On top of a hoist's hand control, a housing ends in a flat face 64 mm across, the datum, from which a round pilot rises 5 mm: 48.8 mm across up to 1.3 mm, with a bead of 49.8 mm at 2.4 mm. This part closes the housing there and hides a 3 x 20 mm cross pin 6.5 mm up, which a fitter must reach without tools, while a steel strip of 24 x 6.35 mm passes up through the middle to a rope socket 58 mm above the face. Hands and loads knock against it indoors; 200 are used a year.

It must come off by hand and take knocks, so I mould it in soft TPU and let it snap over the pilot's bead. Its inside narrows to 48.9 mm at 1.3 mm up, below the bead, so it has to stretch about 0.5 mm all round to pass. The mouth opens to 50 mm as a lead-in. The same softness lets the moulding be stripped off its core without a collapsing tool.

The cap is a hood 56 mm across at the foot and 40 mm at the top. It is 45 mm high, which leaves 13 mm below the rope socket. The top is 2.5 mm thick, with a slot of 24.6 x 6.95 mm that clears the strip by 0.3 mm on each side.

Five grooves run round the outside, 0.9 mm deep, in a wall of about 3 mm. They are undercut along the cap's axis, so two side cores form them.

CAD program (CadQuery, mm):

```python
"""Cone cap."""

import cadquery as cq

STRIP = 6.35


WALL = 2.5
CONE_PILOT = (48.8, 5)
CONE_BEAD = (0.5, 1.3, 2.4)  # the cap springs over it: how far it stands out, its foot and its crest
CAP = [(28, 0), (27.5, 13), (25.5, 28), (23, 41), (20, 45)]
CAP_GROOVES = (8, 15, 22, 29, 36)
TONGUE_W = 24


def tongue_slot(low, high):
    return (
        cq.Workplane("XY", origin=(0, 0, low))
        .rect(TONGUE_W + 0.6, STRIP + 0.6)
        .extrude(high - low)
    )


def point_at_height(side, z):
    """The point of a rising curve at a height."""
    low, high = 0.0, 1.0
    for _ in range(40):
        middle = (low + high) / 2
        if side.positionAt(middle).y < z:
            low = middle
        else:
            high = middle
    return side.positionAt((low + high) / 2)


def bell(profile, grooves=(), foot=()):
    """A round hood on a smooth profile, open below, with grooves all round it; foot: further points of its inside, downward."""
    top = profile[-1][1]
    inside = [(r - WALL - 0.5, z) for r, z in profile[-2::-1] if z < top - 2 * WALL]
    side = cq.Edge.makeSpline([cq.Vector(*p) for p in profile])
    rest = cq.Wire.makePolygon(
        [
            cq.Vector(*p)
            for p in (
                profile[-1],
                (0, top),
                (0, top - WALL),
                (profile[-1][0] - WALL + 1, top - WALL),
                *inside[:-1],
                *foot,
                inside[-1],
                profile[0],
            )
        ]
    )
    section = cq.Sketch().face(cq.Wire.assembleEdges([side, *rest.Edges()]))
    if grooves:
        # each 0.9 deep in the smooth profile
        centres = [point_at_height(side, z) for z in grooves]
        section = section.push([(p.x + 0.3, p.y) for p in centres]).circle(1.2, mode="s").reset()
    return cq.Workplane("XZ").placeSketch(section).revolve(360, (0, 0, 0), (0, 1, 0))


r, (bead, foot, crest) = CONE_PILOT[0] / 2 + 0.03, CONE_BEAD
cap = bell(CAP, CAP_GROOVES, [(r + bead, crest), (r, foot)]).cut(
    tongue_slot(CAP[-1][1] - WALL, CAP[-1][1])
)

result = cap
```
